The lower half of a drone's removable battery pack. A lid 1.1 thick, with three slots of 1.2 x 7 above the board at x 0 and ±2.4, y 7.4, is welded on at z 23.6. Datum in mm: x from centreline, y aft, z up.

The pack slides forward through a mouth 33.4 wide with its floor at z 11.7 and both lower corners filled by 2.2 at 45°. It stops at y -5.1; the tail wall is at y 57.5, and a finger and thumb must grip what projects.

Inside go:
- a pouch cell, 30 x 48 x 9, from y 15.4, its underside at z 13.8 on 1 mm foam, with 0.8 above to swell; 4-wide tabs leave forward at x ±5, z 18.3;
- a board, 30 x 16 x 1, from y -3.6, underside z 15. A 13-wide socket at its inner end receives two contact blades at x ±4, z 17.5 to 20.5. A USB-C socket, 8.94 x 3.26, faces +x at y 4.4.

The charger gives off 0.65 W. A hard stop throws the cell forward with 4 N. 100,000 a year.

A thin box with many small seats, 100,000 times a year, is a job for moulded ABS. The weld face is the parting plane, so the lid meets a clean flat rim.

Outside it is 33 x 71 mm, with 0.2 mm of sliding room each side and 8.5 mm projecting at the tail. The lower edges are chamfered by 2 mm to match the mouth, so the pack won't go in upside down. Three low ribs underneath give the finger a hold.

The walls are 1.0 mm thick, which leaves about 31 mm inside for the 30 mm cell. A bulkhead between cell and board takes the cell's 4 N, and its middle is cut down for the tabs.

The board rests on small shelves. Two stops stand 0.12 mm behind its edge, because plugging in pushes the board towards the cell. Two notches are open to the rim. The USB-C socket reaches into the side wall and drops into its notch from above; the other notch, 11.4 mm wide, lets the blades through the front wall to their socket, which stands behind it. Three slots under the board, below those in the lid, let some air through, but they carry off little of the charger's heat. With the air inside 30 K warmer it rises at 0.1 m/s at most, and 25 mm² x 0.1 m/s x 1.1 kg/m³ x 1000 J/kg K x 30 K is 0.08 W of the 0.65 W; flat on a table the slots are nearly shut. The rest leaves through the walls: some 7400 mm² of outside at 10 W/m² K needs to be about 8 K warmer than the room on average, and more than that near the charger.

The part in CadQuery (millimetres):

```python
"""Battery case."""

import math
import cadquery as cq

WALL = 1.2
THIN_WALL = 1.0
DRAFT, SHUT_OFF = math.tan(math.radians(1)), math.tan(math.radians(3))  # of walls, and of edges at which the mould's halves meet
CORNER_R = 0.6
BELLY_Z = 10.5
FLOOR_Z = BELLY_Z + WALL
PACK_HALF = 16.5
PACK_Y = (-5, 66)
PACK_Z = (FLOOR_Z + 0.1, 24.7)
PACK_KEY = 2
GRIP_Y = (59.2, 61.2, 63.2)
CELL = (30, 48, 9)
FOAM = (7, 44, 1)
CELL_TAB = (4, 0.2)
CELL_TAB_X = 5
CELL_Z, BULKHEAD_Y = PACK_Z[0] + THIN_WALL + FOAM[2], (13.8, 15)
PACK_BOARD = (30, 16, 1)
PACK_BOARD_Y = 4.4
PACK_BOARD_Z = 15
PACK_RIM_Z, PACK_SILL_Z = PACK_Z[1] - 1.1, PACK_BOARD_Z + PACK_BOARD[2] + 0.6  # the lid's weld face, and the sill of the notch for the contact blades
PACK_VENTS = [(x, 7.4) for x in (-2.4, 0, 2.4)]
SOCKET_BLOCK, USB_C = (13, 7, 6), (7, 8.94, 3.26)  # USB Type-C receptacle shell
SIDES = (1, -1)


def centred(x, y, w, h):
    return (x - w / 2, x + w / 2, y - h / 2, y + h / 2)


def ring(outline, z, d, r=0):
    """A rectangle (x0, x1, y0, y1) moved inward by d, at height z."""
    x0, x1, y0, y1 = outline
    corners = [(x0 + d, y0 + d), (x1 - d, y0 + d), (x1 - d, y1 - d), (x0 + d, y1 - d)]
    wire = cq.Wire.makePolygon([cq.Vector(x, y, z) for x, y in corners], close=True)
    return wire.fillet2D(r, wire.Vertices()) if r else wire


def tower(outline, *levels, r=0):
    """An outline carried through levels (z, inset); r rounds its corners."""
    rings = [ring(outline, z, d, r and max(r - d, 0.3)) for z, d in levels]
    return cq.Workplane(obj=cq.Solid.makeLoft(rings, True))


def rib(outline, root, tip):
    """A drafted rib or pocket with this outline at its tip."""
    return tower(outline, (root, -abs(tip - root) * DRAFT / 1.5), (tip, 0))


def opening(outline, root, tip):
    """A notch with this outline at its tip. Its sides lean, so that the mould's halves can shut on them."""
    return tower(outline, (root, -abs(tip - root) * SHUT_OFF), (tip, 0))


def pack_box(d=0, r=1.6):
    knee = PACK_Z[0] + PACK_KEY + 0.4 * d
    return tower((-PACK_HALF, PACK_HALF, *PACK_Y), (PACK_Z[0] + d, PACK_KEY + 0.12 + 0.4 * d), (knee, d + 0.12), (PACK_RIM_Z, d), r=r)


floor, rim, (front, back) = PACK_Z[0], PACK_RIM_Z, BULKHEAD_Y
case = pack_box().cut(pack_box(THIN_WALL, r=0))

# a bulkhead keeps the cell off the board; the tabs pass over its middle
way = CELL_TAB_X + CELL_TAB[0] / 2 + 0.6
case = case.union(rib((-20, 20, front + 0.1, back - 0.1), floor, rim).intersect(pack_box(THIN_WALL / 2)))

# round the inside corners, but not the edges of the rim
inside = cq.selectors.BoxSelector(
    (-PACK_HALF + 0.9, PACK_Y[0] + 0.9, floor + 0.9),
    (PACK_HALF - 0.9, PACK_Y[1] - 0.9, rim + 0.1),
    boundingbox=True,
)
case = case.edges(inside).edges("not >Z").fillet(CORNER_R)
case = case.cut(rib((-way, way, front - 1, back + 1), rim, CELL_Z + CELL[2] / 2 - 0.4))

# the ways to the blade socket and to the charging socket
shelf_z = PACK_BOARD_Z + PACK_BOARD[2]
case = case.cut(opening(centred(0, PACK_Y[0] - 8, SOCKET_BLOCK[0] - 1.6, 21), rim + 1, PACK_SILL_Z))
case = case.cut(opening(centred(PACK_HALF, PACK_BOARD_Y, 5, USB_C[1] + 0.2), rim + 1, shelf_z - 0.1))

# land for the gate
case = case.union(cq.Workplane(origin=(0, PACK_Y[0] + 0.25, PACK_SILL_Z - 1)).rect(4, 0.5).extrude(1))

# shelves of the battery board, clear of its hot parts, and two stops that back it against the plugging force
edge = PACK_BOARD_Y + PACK_BOARD[1] / 2
shelves = [
    centred(11.8, PACK_BOARD_Y, 1, 5),
    (-0.5, 0.5, PACK_Y[0] + 0.8, PACK_Y[0] + 3.4),
    (-5.5, -4.5, edge - 1.8, front + 0.5),
]
for shelf in shelves:
    case = case.union(rib(shelf, floor + 0.5, PACK_BOARD_Z).intersect(pack_box(THIN_WALL / 2)))
for side in SIDES:
    case = case.union(rib((side * 10 - 0.5, side * 10 + 0.5, edge + 0.12, front + 0.5), floor + 0.5, shelf_z))

# vents under the charger
vents = (
    cq.Workplane(origin=(0, 0, floor - 1))
    .pushPoints(PACK_VENTS)
    .rect(1.2, 7)
    .extrude(3)
    .edges("|Z")
    .fillet(0.5)
)
case = case.cut(vents)

# grip for the finger, under the end that projects
for y in GRIP_Y:
    case = case.union(tower(centred(0, y, 20, 1.3), (floor, 0), (floor - 0.6, 0.3)))

result = case
```
